Design the shaft that joins the two cranks of a walking toy. A child pushes four plastic parts onto it by hand, and none may slip round. Their holes will be made to suit your section.

From the figure's middle, along the axis:

- the driven pinion's hub sits on the left, from 9 to 20.5 mm;
- a collar sits on the right, from 16.7 to 20.5 mm;
- each crank covers 20.5 to 31.5 mm on its own side, where its hole ends in a floor. Inside, the crank's journal is only 4.4 mm in diameter.

At the middle a strap of the frame passes 1.7 mm in front of the axis.

The pinion delivers up to 36 N mm, and the right crank may need all of it. Each leg also bends the shaft with up to 16 N mm. The cranks must stay opposite each other. Loose in the box, the shaft must not prick a child. Yearly need: 100,000.

A hexagon carries the torque without a key, pin or flat, and it can be bought as drawn wire. I take 2 mm across flats. Its corners reach 1.15 mm from the axis, clear of the strap at 1.7 mm, and leave the journal about 1 mm of plastic all round.

The long run from pinion to right crank decides the material. Over 29.5 mm, 36 N mm twists stainless steel by 0.4°; a plastic shaft of this size would twist by tens of degrees, and the legs would fall out of step. Bending gives 16 / 0.83 = 19 MPa, which is slight.

The length is 63 mm, so both ends meet the floors of the cranks and set their distance. Each end is ground to a short cone, 0.53 mm long at the corners, which finds the hole. The cone stops at a 1.6 mm flat, and tumbling takes off the burrs, so the loose shaft does not prick.

The part in build123d (millimetres):

```python
"""Crankshaft."""

import math
from functools import cache
from build123d import *

SHAFT_AF = 2
SHAFT_L = 63
SHAFT_POINT = 0.6


def polar(radius, angle, centre=(0, 0)):
    return (centre[0] + radius * math.cos(math.radians(angle)), centre[1] + radius * math.sin(math.radians(angle)))


def outline(*corners):
    """A closed outline through (x, y), or (x, y, radius) where the corner is rounded."""
    area = sum(a[0] * b[1] - a[1] * b[0] for a, b in zip(corners, corners[1:] + corners[:1]))
    with BuildSketch() as sketch:
        Polygon(*[c[:2] for c in corners][:: 1 if area > 0 else -1], align=None)
        for x, y, *radius in corners:
            if radius:
                fillet(sketch.vertices().sort_by_distance((x, y))[0], radius[0])
    return sketch.face()


def hexagon(across_flats, at=(0, 0), radius=0, turn=0):
    corners = [polar(across_flats / math.sqrt(3), turn + 60 * k, at) for k in range(6)]
    return outline(*[(*c, radius) if radius else c for c in corners])


def spindle(a, b, *profile):
    """A round body that lies in the XY plane on the line from a to b; profile: (distance from a, diameter)."""
    with BuildPart() as part:
        revolve(outline((profile[0][0], 0), *[(s, d / 2) for s, d in profile], (profile[-1][0], 0)), Axis.X)
    return Pos(*a) * Rot(0, 0, math.degrees(math.atan2(b[1] - a[1], b[0] - a[0]))) * Rot(-90, 0, 0) * part.solid()


@cache
def make_crankshaft():
    end = SHAFT_L / 2
    with BuildPart() as part:
        extrude(hexagon(SHAFT_AF), end, both=True)
        points = spindle((0, 0), (1, 0), (-end, SHAFT_AF - 0.4), (SHAFT_POINT - end, SHAFT_AF + 0.4), (end - SHAFT_POINT, SHAFT_AF + 0.4), (end, SHAFT_AF - 0.4))
        add(Rot(0, 90, 0) * points, mode=Mode.INTERSECT)
    return part.part


result = make_crankshaft()
```
